Design the middle pole of a plate-lifting magnet. Six magnets share 12.5 t, so one holds 20.4 kN, and it must pull at least twice that. The thinnest plate to lift is 20 mm.

The pole is welded under a yoke, 20 mm thick. The magnet's underside, where all poles touch the plate, is 260 mm below the yoke's top. A winding 150 mm wide and 150 mm high goes round the pole, with 14 mm of insulation inside it. The casing leaves 2184 mm of length and 460 mm of width for pole and winding together. The two outer poles return the flux and add about four fifths of this pole's own pull. Mill dust and knocks from plates; 48 a year.

The thinnest plate sets the thickness. Flux leaves the pole to both sides, so a 20 mm plate can take what a 40 mm pole delivers at the same density. Anything thicker would saturate the plate first.

Length then gives the pull. Winding and insulation take 164 mm at each end of the 2184 mm casing, so at most 1856 mm is left. I use 1800 mm, which keeps 28 mm for resin at each end. At 1.0 T the 0.072 m² face pulls 28.6 kN. With the outer poles that makes about 52 kN, 2.5 times the load.

The height is 240 mm, from the yoke's underside to the contact face. The winding fills 150 mm of it and stays 90 mm away from the plates. The pole is a plain block of S235, cut from 40 mm plate, because any hole or step would only narrow the flux path.

CAD program (CadQuery, mm):

```python
"""Centre pole, drawn lying flat about its middle: length along x, height along y.

The yoke's underside is at y = 120 and the contact face at y = -120.
"""

import cadquery as cq

MAGNET = dict(height=260, t=20)
POLE = dict(height=MAGNET["height"] - MAGNET["t"], core_length=1800, core_t=40)

result = cq.Workplane("XY").box(POLE["core_length"], POLE["height"], POLE["core_t"])
```
